- Long wall of a robot's hull; carries two drive housings and two servo drives. 40 a year.
- Datum: midway between the pivots, on the inner face. x along the hull, y up, z outward.
- Housings at x ±180, y 0: spigot 83.97 across, 12 long. From each centre, M6 threads at (±38, 38) and (±22, −70), a 6 mm dowel at (0, −70).
- Hull sheet, 3 thick, inside radius 4: floor top y −81; ends' inner faces x ±233; slopes outside from (±209, 71) to (±236, 44); top lips end at x ±184. Deck seat y 71.
- M4 screws enter at z 6: floor x 0, ±95, ±190; ends y −36, 29; deck x ±34, ±102, ±170.
- Servo drives, 48 along x by 80 high: M4 feet ±17, ±32 about (±25, 17).
- Motor ends, 44 across, reach z 6 at (±91.4, 15.6).
- Loads: 200 N m about each pivot; 920 N on a wheel at z 162.

The two pivots have to stay parallel under a wheel load that levers on the wall, so I want a stiff plate with both seats bored in one clamping. 6061 plate, 12 mm thick, is as deep as the spigots are long. Each spigot sits in an 84 mm bore, which takes the side load; the dowel stops it turning, and the countersunk M6 screws clamp it.

A pocket of 268 by 125, 9 deep, leaves a 3 mm wall. It clears the motor ends by 3 mm, gives the servo drives a flat metal seat to shed heat into, and saves 268 × 125 × 9 mm³ of aluminium, about 0.8 kg. The rims above and below it stay 13.5 mm high, enough for M4 threads 8 deep in holes drilled to 10.1.

The outline keeps 0.3 mm from the sheet's ends and slopes, with 5 mm corners inside its 4 mm bends. Square steps at x ±183.7 meet the ends of the lips, so the deck finds one level seat.

CAD program (CadQuery, mm):

```python
"""Side plate. Drawn flat: x along the hull, y up, z outward. The origin lies 216 below the brief's datum, so the pivots are at y 216. Its square steps meet the ends of the pan's lips."""

import math
import cadquery as cq

PIVOT_X = 180
PIVOT_Z = 216
PITCH = {3: 0.5, 4: 0.7, 5: 0.8, 6: 1, 8: 1.25}
CLEAR = {3: 3.4, 4: 4.5, 5: 5.5, 6: 6.6, 8: 9}
TAP_DRILL = {3: 2.5, 4: 3.3, 5: 4.2, 6: 5, 8: 6.8}
SINK = 2.24  # head of ISO 10642, times d
LEAD_IN = 0.5


def grid(xs, ys):
    return [(x, y) for x in xs for y in ys]


def both(size, about=0):
    return (about - size, about + size)


HULL_X = 236
HULL_BOTTOM = 132
HULL_TOP = 287
HULL_SLOPE = 27
PAN_T, PAN_R, PAN_LIP_X = 3, 4, 184
SIDE_T, SIDE_POCKET = 12, (268, 125, 9, 12)  # pocket: length, height, depth, corner
FLOOR_Z = HULL_BOTTOM + PAN_T
SIDE_PLAY = 0.3
EDGE_THREAD = 8
FLOOR_SCREWS_X, NOSE_SCREWS_Z = (-190, -95, 0, 95, 190), (180, 245)
DECK_X = HULL_X - HULL_SLOPE
DECK_SCREWS_X = (-170, -102, -34, 34, 102, 170)
SERVO_AT = grid(both(25), [233])
SERVO_HOLES = grid(both(17), both(32))
SPIGOT_D = 84
CASE_SCREWS = grid(both(38), [38]) + grid(both(22), [-70])
CASE_DOWEL = (0, -70)


def level(z, up=1):
    """The workplane at z with the piece's own x and y; up=-1 looks at it from below, so that y changes sign."""
    return cq.Workplane(cq.Plane((0, 0, z), (1, 0, 0), (0, 0, up)))


def below(points):
    return [(x, -y) for x, y in points]


def tapped(body, face, points, m, depth):
    """Blind threads, drilled three pitches deeper."""
    return (
        body.copyWorkplane(face)
        .pushPoints(points)
        .hole(m, depth)
        .pushPoints(points)
        .hole(TAP_DRILL[m], depth + 3 * PITCH[m])
    )


SERVO_SCREWS = [(x + dx, z + dz) for x, z in SERVO_AT for dx, dz in SERVO_HOLES]


def at_both_pivots(points):
    return [(s * (PIVOT_X + a), PIVOT_Z + b) for s in (-1, 1) for a, b in points]


def side_edges():
    """The faces of a side plate that the pan and the deck are screwed to, with their holes."""
    end, middle = HULL_X - PAN_T - SIDE_PLAY, SIDE_T / 2
    return [
        (cq.Workplane(cq.Plane((0, FLOOR_Z, middle), (1, 0, 0), (0, -1, 0))), grid(FLOOR_SCREWS_X, [0])),
        (cq.Workplane(cq.Plane((0, HULL_TOP, middle), (1, 0, 0), (0, 1, 0))), grid(DECK_SCREWS_X, [0])),
        *(
            (cq.Workplane(cq.Plane((s * end, 0, middle), (0, 1, 0), (s, 0, 0))), grid(NOSE_SCREWS_Z, [0]))
            for s in (-1, 1)
        ),
    ]


STEP_X = PAN_LIP_X - SIDE_PLAY

inset = PAN_T + SIDE_PLAY
end, top, drop = HULL_X - inset, HULL_TOP - inset, inset * math.tan(math.radians(22.5))
half = [
    (end, FLOOR_Z),
    (end, HULL_TOP - HULL_SLOPE - drop),
    (DECK_X - drop, top),
    (STEP_X, top),
    (STEP_X, HULL_TOP),
]

# the plate, with all corners rounded but those of the steps
plate = (
    cq.Workplane("XY")
    .polyline(half + [(-x, z) for x, z in half[::-1]])
    .close()
    .extrude(SIDE_T)
    .edges("|Z")
    .filter(lambda e: abs(e.Center().x) > STEP_X + 1)
    .fillet(PAN_R + 1)
)

pocket = (
    cq.Workplane("XY", origin=(0, (FLOOR_Z + HULL_TOP) / 2, 0))
    .box(*SIDE_POCKET[:3], centered=(True, True, False))
    .edges("|Z")
    .fillet(SIDE_POCKET[3])
)
plate = plate.cut(pocket)

# spigot seats, with their lead-in on the inside
plate = (
    plate.copyWorkplane(level(0, -1))
    .pushPoints(below(at_both_pivots([(0, 0)])))
    .cskHole(SPIGOT_D, SPIGOT_D + 2 * LEAD_IN, 90)
)

# case screws, case dowels and servo screws
plate = (
    plate.copyWorkplane(level(SIDE_T))
    .pushPoints(at_both_pivots(CASE_SCREWS))
    .cskHole(CLEAR[6], 6 * SINK, 90)
    .pushPoints(at_both_pivots([CASE_DOWEL]))
    .hole(6)
    .pushPoints(SERVO_SCREWS)
    .hole(CLEAR[4])
)

for face, points in side_edges():
    plate = tapped(plate, face, points, 4, EDGE_THREAD)

result = plate
```
